A gearmotor of 2 Nm locks a centrifuge lid by turning this crank half a turn, up and over. All positions are from the motor shaft, in the locked state. The shaft is 6 mm across with a flat on its right side. A 5 mm pin, 8 mm to the left, drives a slotted bar that works the hooks. A switch lever must be held down at a point 34 mm left and 8 mm below, and only when locked. After a power cut, the user pulls a 1.5 mm cord to the right to turn the crank open, so it needs a lever of at least 15 mm above the shaft. Along the shaft there are 10.7 mm between bar and wall, and screw heads stand 41.8 mm from the shaft. It works indoors, dry; 2,000 a year.

Pin, switch foot and cord eye all turn together, so one flat plate can carry the three. I laser-cut its outline from 7.94 mm mild steel, drill the holes, as the 2.5 mm eye is too small for a laser in this plate, counterbore the eye and zinc-plate it.

The thickness comes from the M4 set screw, which is tapped into the right edge and bears on the shaft's flat. It leaves 2 mm of steel on each side of the thread, and the plate still fits the 10.7 mm space.

The pin is pressed into a reamed hole 8 mm from the shaft. At mid-stroke it pushes with 2 Nm / 8 mm = 250 N. Between the two holes there is a web of 2.5 mm.

The lower edge runs flat, 8 mm below the shaft, out to 37 mm, so it covers the switch point with 3 mm to spare. Its rounded corner sweeps 39.5 mm and passes the screw heads by 2 mm. The cord's eye, 2.5 mm across, sits 15 mm left and 17 mm up, which gives the hand a 17 mm lever.

A plain eye would have no room for the cord's knot. Beside the plate 10.7 - 7.94 = 2.8 mm remain for both faces together; a knot in 1.5 mm cord is about 4 mm thick, and even a loop through the eye takes 3 mm. So the eye has a counterbore 6 mm across and 5 mm deep in the face toward the wall, which leaves 2.9 mm of steel under the knot. The knot sits inside the plate, and the cord leaves on the bar's side, where the plate must stand at least 1.5 mm off the bar. Clamped 1.8 mm off the bar, it keeps 1 mm to the wall. The cord is threaded and knotted before the crank goes on the shaft.

CAD program (OpenSCAD, mm):

```openscad
// Crank.

$fn = 96;

eps = 0.01;
THROW = 8;
CRANK_T = 7.94;
CORD_EYE = [-15, 17];
KNOT_D = 6;
KNOT_DEPTH = 5;

function unit(v) = v / norm(v);

// Points of the arc that rounds corner p, between its neighbours a and b.
function arc(a, p, b, r, steps = 24) =
    let (
        u = unit(a - p),
        v = unit(b - p),
        half = acos(u * v) / 2,
        centre = p + unit(u + v) * r / sin(half),
        first = p + u * r / tan(half) - centre,
        start = atan2(first.y, first.x),
        sweep = 180 - 2 * half
    )
    [for (i = [0 : steps])
        let (t = start + sweep * i / steps)
        centre + r * [cos(t), sin(t)]];

// A convex face through corners [x, y, radius], counterclockwise.
module outline(corners) {
    n = len(corners);
    points = [for (c = corners) [c.x, c.y]];
    polygon([for (i = [0 : n - 1])
        each arc(points[(i + n - 1) % n], points[i], points[(i + 1) % n], corners[i][2])]);
}

// A hole through the thickness of the crank.
module hole(d, point) {
    translate([point.x, point.y, -eps])
        cylinder(d = d, h = CRANK_T + 2 * eps);
}

module crank() {
    difference() {
        linear_extrude(CRANK_T)
            outline([[8, -8, 5], [8, 8, 5], [-15, 25, 6], [-39, 2, 5], [-39, -8, 2]]);
        hole(6, [0, 0]);
        hole(5, [-THROW, 0]);
        hole(2.5, CORD_EYE);
        // Counterbore for the cord's knot, in the face toward the wall.
        translate([CORD_EYE.x, CORD_EYE.y, CRANK_T - KNOT_DEPTH])
            cylinder(d = KNOT_D, h = KNOT_DEPTH + eps);
        translate([8 + eps, 0, CRANK_T / 2])
            rotate([0, -90, 0])
                cylinder(d = 4, h = 8 + eps);
    }
}

crank();
```
